We need the bottom plate of a desktop robot's round base. It closes the housing and carries the controller. Heights from the desk; angles from +x, back at 90°.
- Housing: rim at height 5.5, outer radius 55, with an upright seat of radius 52.36, 2.5 deep. M3 inserts on radius 49 at 55°, 125°, 225° and 315°, in bosses 8.8 wide. A panel housing leans in at the back between the first two, from about height 10 up.
- Feet: six, 10 diameter and 3 high, stuck to the underside.
- Controller board: 72 x 52, underside at 10.5, centred on the axis, holes 64 x 44 apart for 2 mm thread-forming screws. A stiff 12-way plug is pressed in at x = 0, y = 20.
- The board warms up and needs air from below.
- It carries a robot of about 0.4 kg. 50 a year.

A flat plate with posts is a simple print: PETG, underside on the bed, 2.5 mm thick, radius 54.5.

The housing's seat centres it, so a lip of radius 52.16 stands 2.5 mm high with 0.2 mm of play. The lip is cut away at the four bosses, which it would hit, and across the back. The panel housing there starts above the lip's top at height 8, so that gap is only spare room; the rest of the lip still centres the floor. The uneven screw angles let the floor go on one way only.

Four 6 mm posts lift the board 5 mm off the plate and take its screws in 1.7 mm pilot holes. Pressing in the 12-way plug would bend the board between the posts, so a 4 mm rest stands under it at y = 16.

Six slots, 28 x 2.5 mm, let air in under the board. The feet keep them and the screw heads off the desk.

CAD program (build123d, mm):

```python
"""Base floor."""

import math
from build123d import *

WALL = 2.4
PLATE = 2.5
RUN = 0.3
PUSH = 0.2
LEAD_IN = 0.5
BOSS_D = 8.8
M3_CLEAR = 3.4
SMALL_PILOT = 1.7
POST_D = 6
REST_D = 4
FOOT_H = 3
FLOOR_R, FLOOR_LIP = 54.5, 2.5
BASE_Z = FOOT_H + PLATE
BASE_FLANK = [(55, BASE_Z), (58.5, 15), (52.8, 28.5)]  # radius, height
FLOOR_SEAT_R = BASE_FLANK[0][0] - 1.1 * WALL  # the bore that takes the floor's lip
FLOOR_CIRCLE, FLOOR_ANGLES = 49, (55, 125, 225, 315)  # uneven, so that the floor fits one way
VENT_W, VENT_L, VENT_PITCH, VENTS = 2.5, 28, 7, 6
MAIN_HOLES = (64, 44)
MAIN_AT = (0, 0, BASE_Z + 5)
MAIN_REST = (0, 16)
UP = (Align.CENTER, Align.CENTER, Align.MIN)


def polar(radius, angle):
    return radius * math.cos(math.radians(angle)), radius * math.sin(math.radians(angle))


def corners(size, x=0, y=0):
    return [(x + i * size[0] / 2, y + j * size[1] / 2) for i in (-1, 1) for j in (-1, 1)]


def level(z):
    return Plane.XY.offset(z)


def turned(profile):
    """A solid of revolution about Z from (radius, height) corners."""
    with BuildPart() as part:
        with BuildSketch(Plane.XZ):
            Polygon(*profile, align=None)
        revolve(axis=Axis.Z)
    return part.part


lip_r = FLOOR_SEAT_R - PUSH
with BuildPart() as floor:
    with Locations((0, 0, FOOT_H)):
        Cylinder(FLOOR_R, PLATE, align=UP)
    chamfer(floor.edges().sort_by(Axis.Z)[0], LEAD_IN)
    # A lip that centres it, cut away at the bosses and across the back
    with BuildPart():
        add(turned([(lip_r - WALL, BASE_Z), (lip_r, BASE_Z), (lip_r, BASE_Z + FLOOR_LIP - LEAD_IN), (lip_r - LEAD_IN, BASE_Z + FLOOR_LIP), (lip_r - WALL, BASE_Z + FLOOR_LIP)]))
        with BuildSketch(level(BASE_Z)):
            for angle in FLOOR_ANGLES:
                with Locations(polar(lip_r, angle)):
                    Rectangle(BOSS_D, BOSS_D + 4 * RUN, rotation=angle)
            with Locations((0, lip_r)):
                Rectangle(2 * polar(lip_r, FLOOR_ANGLES[0])[0], 24)
        extrude(amount=FLOOR_LIP, mode=Mode.SUBTRACT)
    with Locations(*[(x, y, BASE_Z) for x, y in corners(MAIN_HOLES, *MAIN_AT[:2])]):
        Cylinder(POST_D / 2, MAIN_AT[2] - BASE_Z, align=UP)
        Cylinder(SMALL_PILOT / 2, MAIN_AT[2] - BASE_Z, align=UP, mode=Mode.SUBTRACT)
    # A rest that backs the board while the 12-way plug is pressed in
    with Locations((*MAIN_REST, BASE_Z)):
        Cylinder(REST_D / 2, MAIN_AT[2] - BASE_Z, align=UP)
    with BuildSketch(level(FOOT_H)):
        with Locations(*[polar(FLOOR_CIRCLE, a) for a in FLOOR_ANGLES]):
            Circle(M3_CLEAR / 2)
        with GridLocations(VENT_PITCH, 0, VENTS, 1):
            SlotOverall(VENT_L, VENT_W, rotation=90)
    extrude(amount=PLATE, mode=Mode.SUBTRACT)

result = floor.part
```
